The tractor's front hood is three sheet parts: two side cheeks and the strip between them, which is this job. One person tips the whole hood open, so keep it light.

Datum: the middle of the lower front edge; I give distances back, up and to each side. The cheeks' edges, to which the strip is welded, run from 0, 0, 264 to 185, 674, 264, then 656, 940, 375, and end at 1,884, 940, 375.

A camera pod 400 mm wide is welded on the slope, from 255 to 650 back. Its nuts and leads must be reached from inside the hood. An aerial with an M16 stud stands in the middle, 1,371 back. Two latch keepers, each with two M5 studs 20 mm apart across the hood, sit 280 to each side at 1,855.

We build 20 a year, for outdoor use.

The cheeks' edges describe three flat faces: a nose that leans back 15°, a slope and a roof. One sheet with two bends, of about 45° and 30°, makes all three and leaves no seam across the front where rain would enter. Laser and press brake need no tool of their own, which suits 20 a year.

Weight sets the thickness. In 1.5 mm DC01 the strip weighs about 18 kg; 2 mm would make it 24. The bends have a 4 mm inner radius and stiffen the long sheet, and the welded cheeks support its edges.

Under the pod I cut a window, 350 × 220 mm with 20 mm corners. It lies wholly within the pod's outline, so it stays hidden and dry, and a hand reaches the camera's nuts and leads through it.

The roof has a 16.5 mm hole for the aerial and four of 5.5 mm for the keepers, close to the rear edge where the latches pull.

The part in FreeCAD (millimetres):

```python
"""Hood centre. x points to the rear, y to the right and z up; the brief's datum, the middle of the lower front edge, lies at (-2520.6, 0, 778)."""

import math
import FreeCAD as App
import Part
from FreeCAD import Vector

SIDES = (-1, 1)  # left, right
CLEAR = {3: 3.4, 4: 4.5, 5: 5.5, 6: 6.6, 8: 9, 10: 11, 12: 13.5, 14: 15.5, 16: 17.5}  # clearance holes by thread
LOOSE = 0.5
HOOD_T, HOOD_BEND, HOOD_Y, ROOF_Y = 1.5, 4, 438.5, 375
ROOF_Z = 1718
EAVES_Z = 1660
BELT_Z = 1295
CHEEK_CHIN, CHEEK_BROW, EAVES_X = (-2365, 730), (-2190, 1369), -1845
NOSE_Z, BROW, ROOF_X = 778, (-2336, 1452), -1865
SEAM_X, SEAM_LEAN, SEAM_GAP = -986, 0.83, 4  # at the belt line; run over rise
POD_WINDOW = (350, 220)  # in the slope under the pod
DOME_X = (-1150, -305)
ANTENNA_STUD = 16
LATCH_Y = 280
KEEPER_X = -666
LATCH_STUDS = 20


def across(p, q):
    """A four-cornered face between two points and their mirror images on the left."""
    corners = [p, q, Vector(q.x, -q.y, q.z), Vector(p.x, -p.y, p.z)]
    return Part.Face(Part.makePolygon(corners + corners[:1]))


def folded(edge, t, radius):
    """One sheet folded across the hood, from the right-hand corners of its inner face, front to rear."""
    runs = [Vector(b.x - a.x, 0, b.z - a.z) for a, b in zip(edge, edge[1:])]
    normals = [Vector(-run.z, 0, run.x).normalize() for run in runs]
    angles = [m.getAngle(n) for m, n in zip(normals, normals[1:])]
    backs = [0] + [radius * math.tan(angle / 2) for angle in angles] + [0]
    flats = []
    for i, run in enumerate(runs):
        a, b = edge[i], edge[i + 1]
        flats.append((a + (b - a) * (backs[i] / run.Length), b - (b - a) * (backs[i + 1] / run.Length)))
    parts = [across(a, b).extrude(normal * t) for (a, b), normal in zip(flats, normals)]
    for i, angle in enumerate(angles):
        end, start = flats[i][1], flats[i + 1][0]
        root = Vector(end.x, min(end.y, start.y), end.z)  # a bend is as wide as the narrower flat
        section = across(root, root + normals[i] * t)
        parts.append(section.revolve(root - normals[i] * radius, Vector(0, 1, 0), math.degrees(angle)))
    return parts[0].multiFuse(parts[1:]).removeSplitter()


def seam_x(z, way):
    """The slanted seam between the hoods: way -1 is the front hood's edge, 1 the rear hood's."""
    return SEAM_X + SEAM_LEAN * (z - BELT_Z) + way * SEAM_GAP / 2


def nose_corners(side):
    """Chin, brow and eaves on the cheek, and the same three on the centre panel."""
    chin, brow, eaves = (Vector(x, side * HOOD_Y, z) for x, z in (CHEEK_CHIN, CHEEK_BROW, (EAVES_X, EAVES_Z)))
    roof = Vector(ROOF_X, side * ROOF_Y, ROOF_Z)
    normal = (eaves - brow).cross(roof - eaves)
    top = Vector(BROW[0], 0, BROW[1])
    top = top + Vector(0, (brow - top).dot(normal) / normal.y, 0)
    nose = top + (chin - brow) * ((NOSE_Z - top.z) / (chin.z - brow.z))
    return chin, brow, eaves, nose, top, roof


def slope_plane():
    """The outside of the nose's slope, from the brow up."""
    pitch = math.degrees(math.atan2(ROOF_Z - BROW[1], ROOF_X - BROW[0]))
    turn = App.Rotation(Vector(0, 1, 0), -pitch)
    return App.Placement(Vector(BROW[0], 0, BROW[1]) + turn.multVec(Vector(0, 0, HOOD_T)), turn)


def latch_studs(x):
    return [(x, s * LATCH_Y + v * LATCH_STUDS / 2) for s in SIDES for v in SIDES]


edge = [*nose_corners(1)[3:], Vector(seam_x(ROOF_Z, -1), ROOF_Y, ROOF_Z)]
centre = folded([p - Vector(0, 0.1, 0) for p in edge], HOOD_T, HOOD_BEND)

window = Part.makeBox(POD_WINDOW[1], POD_WINDOW[0], 5, Vector(230 - POD_WINDOW[1] / 2, -POD_WINDOW[0] / 2, -5))
window = window.makeFillet(20, [e for e in window.Edges if abs(e.Length - 5) < 0.001])
cuts = [window.transformed(slope_plane().toMatrix())]
for d, places in ((ANTENNA_STUD + LOOSE, [(DOME_X[0], 0)]), (CLEAR[5], latch_studs(KEEPER_X))):
    for x, y in places:
        cuts.append(Part.makeCylinder(d / 2, 10, Vector(x, y, ROOF_Z - 5)))
centre = centre.cut(cuts)

result = centre
Part.show(result)
```
